Under the deck of a laser-guided robot runs an open slot through which two scanners look out, and its bottom has to be closed against dust and drips. From the robot's centre, it may fill the covers' inside, 744 x 514 mm, with corners that run from R36 at the ends into R166. It rests on two frame walls, 160 to 165 mm either side, and on two 40 mm tubes across at ±250 mm. Deck posts, 30 mm thick and welded at the foot, rise at (±250, ±130). The scanners' 67 mm collars rise at (318, −185) and (−318, 185), and round each of these axes the covers' inside bulges out to R38.2. The slot's inner covers ring the posts and the service opening up to the deck, and are screwed down with M4 at (258, ±60), into a tube, and at (−25, 171) and (100, −171), where nothing lies below; the same again turned half round. Electronics underneath need a service opening of at least 420 x 300 mm. One per robot, 1,000 a year.

This is a lid that lies on the frame and carries only light covers. A flat sheet is enough: 1.52 mm DC01, laser-cut, edges broken for the hands that reach past it, and powder coated.

It follows the covers' inside with 0.5 mm to spare, also in the bulges round the scanners. The service opening is 444 x 320 mm, within the space between tubes and walls, so the sheet still rests on steel all round.

Post holes are 41 mm, which leaves 5.5 mm round each post for its weld. The scanner openings are closed 69 mm holes, which leave 1 mm round each collar. Without the bulges, the sheet's edge would pass only 33 mm from a scanner's axis, less than the hole's radius of 34.5 mm, so a closed hole wouldn't be possible. Openings that run out to such an edge with straight sides would leave gaps of up to 12 mm beside each collar, where dust and drips fall through. The sheet therefore follows the covers' bulges with an edge of R37.7 about each scanner's axis, which leaves a rim 3.2 mm wide outside the hole.

Over the tubes the screw holes are 4.5 mm, and the M4 screws go through into the tube. The four side holes have no steel under them, so they are 5.4 mm for M4 clinch nuts.

The model, in CadQuery:

```python
"""Slot floor."""

import math
import cadquery as cq

HALF_L, HALF_W = 381, 266
TIGHT_R, TIGHT_ANGLE, CORNER_FLAT, WIDE_R = 45, 35, 8, 175
DECK_POST_X = 250
DECK_POST_Y = 130
DECK_POSTS = [(sx * DECK_POST_X, sy * DECK_POST_Y) for sx in (-1, 1) for sy in (-1, 1)]
THIN = 1.52
FLOOR_INSET = 9.3
HATCH_L, HATCH_W = 444, 320
CORE_END_SCREWS, CORE_SIDE_SCREWS = [(258, -60), (258, 60)], [(-25, 171), (100, -171)]
SCANNER_X = 318
SCANNER_Y = 185
SCANNER_COLLAR_D = 67
SCANNERS = [(s * SCANNER_X, -s * SCANNER_Y) for s in (-1, 1)]
BULGE_EDGE_R = 37.7  # 0.5 inside the covers' bulges
POST_D = 30


def polar(r, angle, about=(0, 0)):
    return about[0] + r * math.cos(math.radians(angle)), about[1] + r * math.sin(math.radians(angle))


def corner(inset=0, half_l=HALF_L, half_w=HALF_W, tight=TIGHT_R, wide=WIDE_R):
    """Start, middle and end of the tight arc, then of the wide arc, at the corner +x +y."""
    step = polar(CORNER_FLAT, TIGHT_ANGLE + 90, polar(tight - wide, TIGHT_ANGLE))
    first = (half_l - tight, half_w - wide - step[1])
    second = (first[0] + step[0], half_w - wide)
    return [polar(tight - inset, a, first) for a in (0, TIGHT_ANGLE / 2, TIGHT_ANGLE)] + [polar(wide - inset, a, second) for a in (TIGHT_ANGLE, TIGHT_ANGLE / 2 + 45, 90)]


def plan(inset=0, *sizes):
    """The shell's outline seen from above, drawn in by inset."""
    corners = [[(sx * x, sy * y) for x, y in corner(inset, *sizes)][::sx * sy] for sx, sy in ((1, 1), (-1, 1), (-1, -1), (1, -1))]
    outline = cq.Workplane("XY").moveTo(*corners[0][0])
    for p, following in zip(corners, corners[1:] + corners[:1]):
        outline = (
            outline.threePointArc(p[1], p[2])
            .lineTo(*p[3])
            .threePointArc(p[4], p[5])
            .lineTo(*following[0])
        )
    return outline.close()


def discs(points, d):
    """Round discs as thick as the floor."""
    return cq.Workplane("XY").pushPoints(points).circle(d / 2).extrude(THIN)


hatch = cq.Workplane("XY").rect(HATCH_L, HATCH_W).extrude(THIN).edges("|Z").fillet(20)

floor = (
    plan(FLOOR_INSET)
    .extrude(THIN)
    .union(discs(SCANNERS, 2 * BULGE_EDGE_R))  # out into the covers' bulges, so that the scanners' holes are closed
    .cut(hatch)
    .cut(discs(DECK_POSTS, POST_D + 11))
    .cut(discs(SCANNERS, SCANNER_COLLAR_D + 2))
)
for s in (-1, 1):
    floor = floor.cut(discs([(s * x, s * y) for x, y in CORE_END_SCREWS], 4.5))
    floor = floor.cut(discs([(s * x, s * y) for x, y in CORE_SIDE_SCREWS], 5.4))  # for M4 clinch nuts

result = floor
```
